A carriage travels over a thin steel strip that seals the body beneath it. This part closes each end of the carriage and lays the strip down again.

Heights are from the body's top; lengths are outward from the carriage's end face.
- Carriage: 100 wide, underside at 1.5, tool face at 23. Its end has a seat 74 wide and 18 deep with R4 corners, floor at 13.5. In the middle an opening 60 wide, cut through the end face and the seat's floor down to the underside, lets the strip rise and gives the roller room. A sheet cover lies at 19.5, with two M3 screws 67 apart, 7 mm inside the end face.
- Roller: 12 diameter, 58 long, on a loose pin 4 × 70; axis at length 2, height 6.2.
- Strip: top at -0.3. A felt 4 thick, 5 high and 64 long must wipe it.
- Tool plates may overhang.
- Chips and dust; up to 1.9 m/s; 400 a year.

The cap runs 1.8 mm above a strip that can bow, so I choose acetal, which can brush the steel without scoring it. At 400 a year a mould isn't worth its price; the cap is milled from plate.

It needs no screws of its own. A tongue 6 mm thick and 14 long fills the height between seat and cover, stops short of the seat's round corners, and is held by the cover's screws.

The roller sits in a pocket 59 mm wide. Its pin lies in a groove open toward the carriage, whose end face shuts it in. A groove 3.6 mm wide pinches the 4 mm felt and is 3 deep, so the felt reaches down and is squeezed 0.2 mm on the strip.

Outside, the top is at 21.5, which is 1.5 under an overhanging tool plate. It slopes to a nose 4.5 mm high, 30 mm out, so no tall face ploughs into chips.

The part in OpenSCAD (millimetres):

```openscad
// Ramp cap. The face against the carriage is x = 0; the body's top is z = 95.

$fn = 96;
eps = 0.01;

WIDTH = 100;
SIDE = WIDTH / 2;
RECESS_Z = 94.5;
TABLE_L = 228;
TABLE_Z = 96.5;
TOOL_Z = 118;
LEDGE_Y = 37;
LID_Z = 114.5;
LID_PLAY = 0.2;
LID_SCREWS = [for (x = [-107, 107], y = [-33.5, 33.5]) [x, y]];
CAP_L = 30;
CAP_TOP = 116.5;
CAP_FLAT = 5;
CAP_NOSE = 4.5;
CAP_R = 3;
TONGUE_L = 14;
TONGUE_Z = 108.5;
CAP_POCKET_L = 12;
CAP_POCKET_Y = 29.5;
WIPER_X = 23;
WIPER_L = 64;
WIPER_H = 5;
WIPER_GROOVE = 3.6;
WIPER_Z = RECESS_Z + WIPER_H;  // the groove pinches it
ROLLER_D = 12;
PIN_D = 4;
PIN_L = 70;
STRIP_T = 0.2;
ROLLER_LIFT = 0.5;
ROLLER_Z = RECESS_Z + STRIP_T + ROLLER_LIFT + ROLLER_D / 2;
CLEAR_3 = 3.4;

// A rectangle between the limits x and y, with rounded corners.
module oblong(x0, x1, y0, y1, r) {
    offset(r = r) offset(delta = -r)
        translate([x0, y0]) square([x1 - x0, y1 - y0]);
}

// A box between the limits x, y and z.
module brick(x, y, z) {
    translate([x[0], y[0], z[0]])
        cube([x[1] - x[0], y[1] - y[0], z[1] - z[0]]);
}

// A slot along x, l between the centres of its ends.
module slot(l, d) {
    hull()
        for (x = [-l / 2, l / 2])
            translate([x, 0]) circle(d = d);
}

CAP_SIDE = [
    [0, TABLE_Z],
    [CAP_L, TABLE_Z],
    [CAP_L, TABLE_Z + CAP_NOSE],
    [CAP_FLAT, CAP_TOP],
    [0, CAP_TOP]
];
TONGUE_Y = LEDGE_Y - LID_PLAY;
TONGUE_SCREWS = [for (p = LID_SCREWS) if (p[0] > 0) [p[0] - TABLE_L / 2, p[1]]];
PIN_GROOVE_L = PIN_L + PIN_D + 0.4;

module body() {
    intersection() {
        rotate([90, 0, 0])
            linear_extrude(WIDTH + 2, center = true) polygon(CAP_SIDE);
        linear_extrude(TOOL_Z) oblong(-CAP_L, CAP_L, -SIDE, SIDE, CAP_R);
    }
}

module roller_pocket() {
    translate([0, 0, TONGUE_Z]) mirror([0, 0, 1])
        linear_extrude(TONGUE_Z - TABLE_Z + eps)
            oblong(-2 * CAP_R, CAP_POCKET_L, -CAP_POCKET_Y, CAP_POCKET_Y, CAP_R);
}

// the carriage's end shuts the roller's pin in
module pin_groove() {
    translate([-eps, 0, ROLLER_Z]) rotate([90, 0, 90])
        linear_extrude(PIN_D + eps) slot(PIN_GROOVE_L - PIN_D, PIN_D);
}

module wiper_groove() {
    translate([WIPER_X, 0, TABLE_Z - eps]) rotate([0, 0, 90])
        linear_extrude(WIPER_Z - TABLE_Z + eps) slot(WIPER_L, WIPER_GROOVE);
}

module tongue() {
    difference() {
        brick([-TONGUE_L, eps], [-TONGUE_Y, TONGUE_Y], [TONGUE_Z, LID_Z]);
        for (p = TONGUE_SCREWS)
            translate([p[0], p[1], TONGUE_Z - eps])
                cylinder(d = CLEAR_3, h = LID_Z - TONGUE_Z + 2 * eps);
    }
}

union() {
    difference() {
        body();
        roller_pocket();
        pin_groove();
        wiper_groove();
    }
    tongue();
}
```
